Crop-spray liquid enters this pump housing along its axis and leaves through a hose of 8 mm bore; two go on each drone, 2,000 a year. From the inlet face, where a polypropylene pipe stub of 24 mm bore is welded on, a 40 mm impeller turns between 3.6 and 15.5 mm, clockwise as seen from the motor, and the motor's flat nose stands at 17 mm, followed by 9 mm of M46 x 1.5 outside thread and a gasket of 45.8 x 41.5 x 1.2 mm on the nose. Pressure reaches 1.4 bar with the hose shut, and the liquid may be any common pesticide or fertiliser.

PP resists the chemicals and welds to the stub, and the glass filling keeps the thread and chamber in shape. So this is a PP-GF30 moulding, with the M46 thread cut on the lathe afterwards.

The floor is 3 mm thick, which leaves 0.6 mm in front of the vanes. The chamber is about 43 mm wide, 1.2 to 1.5 mm clear of the impeller all round, and ends in a shoulder that takes the gasket. A 20 mm eye lets the liquid in. Round it a ring 23.8 mm across and 1.5 mm high centres the stub for welding.

The hose barb sits 9 mm off the axis, on the side where the turning liquid already moves outward. It is 9 mm across with a 9.7 mm ridge, and its bore opens from 6.0 mm at the chamber's wall to 6.5 mm at the tip so that a slide can core it. The mould parts through the barb's middle. At 1.4 bar the 2.7 mm wall round the thread sees only about 1.2 MPa.

CAD program (CadQuery, mm):

```python
"""Pump head. z from the spigot toward the motor; the hose barb points along +x."""

import cadquery as cq

INSIDE_R = 1.2
PUMP_CHAMBER = 46
PUMP_NOSE = 17
BARB = (9, 6.5, 48)


def half_section(points):
    """Half of a round piece, (radius, z), to revolve about Z."""
    return cq.Workplane("XZ").polyline(points).close()


def rim(radius):
    return lambda e: e.geomType() == "CIRCLE" and abs(e.radius() - radius) < 1e-4


SPIGOT_D = 30
PUMP_WALL, PUMP_THREAD, PUMP_EYE, PUMP_PILOT, BARB_Z = 3, 9, 20, 1.5, 8.5


def barb_bore():
    return cq.Solid.makeCone(BARB[1] / 2 - 0.4, BARB[1] / 2, BARB[2], cq.Vector(0, 9, BARB_Z), cq.Vector(1, 0, 0))


def pump_room():
    """The eye, the impeller's chamber and the motor's socket."""
    chamber, end = PUMP_CHAMBER / 2, PUMP_NOSE + PUMP_THREAD
    return (
        half_section([
            (0, -PUMP_PILOT), (PUMP_EYE / 2 + 0.1, -PUMP_PILOT), (PUMP_EYE / 2, PUMP_WALL),
            (chamber - 1.8, PUMP_WALL), (chamber - 1.5, PUMP_NOSE - 1),
            (chamber, PUMP_NOSE - 1), (chamber, end), (0, end),
        ])
        .revolve(360, (0, 0, 0), (0, 1, 0))
        .edges().filter(rim(chamber - 1.8)).fillet(INSIDE_R)
    )


pilot, chamber, end = SPIGOT_D / 2 - PUMP_WALL - 0.1, PUMP_CHAMBER / 2, PUMP_NOSE + PUMP_THREAD
d, _, reach = BARB

head = (
    half_section([
        (0, -PUMP_PILOT), (pilot - 0.3, -PUMP_PILOT), (pilot, 0),
        (chamber + PUMP_WALL - 0.5, 0), (chamber + PUMP_WALL, BARB_Z),
        (chamber + PUMP_WALL - 0.3, end), (0, end),
    ])
    .revolve(360, (0, 0, 0), (0, 1, 0))
    .edges().filter(rim(chamber + PUMP_WALL - 0.5)).fillet(1)
)

barb = (
    half_section([
        (0, 18), (d / 2 + 0.8, 18), (d / 2 + 0.8, 30), (d / 2, 31), (d / 2, reach - 8),
        (d / 2 + 0.35, reach - 7), (d / 2 - 0.3, reach), (0, reach),
    ])
    .revolve(360, (0, 0, 0), (0, 1, 0))
    .rotate((0, 0, 0), (0, 1, 0), 90)
    .translate((0, 9, BARB_Z))
)

result = head.union(barb).cut(pump_room()).cut(barb_bore())
```
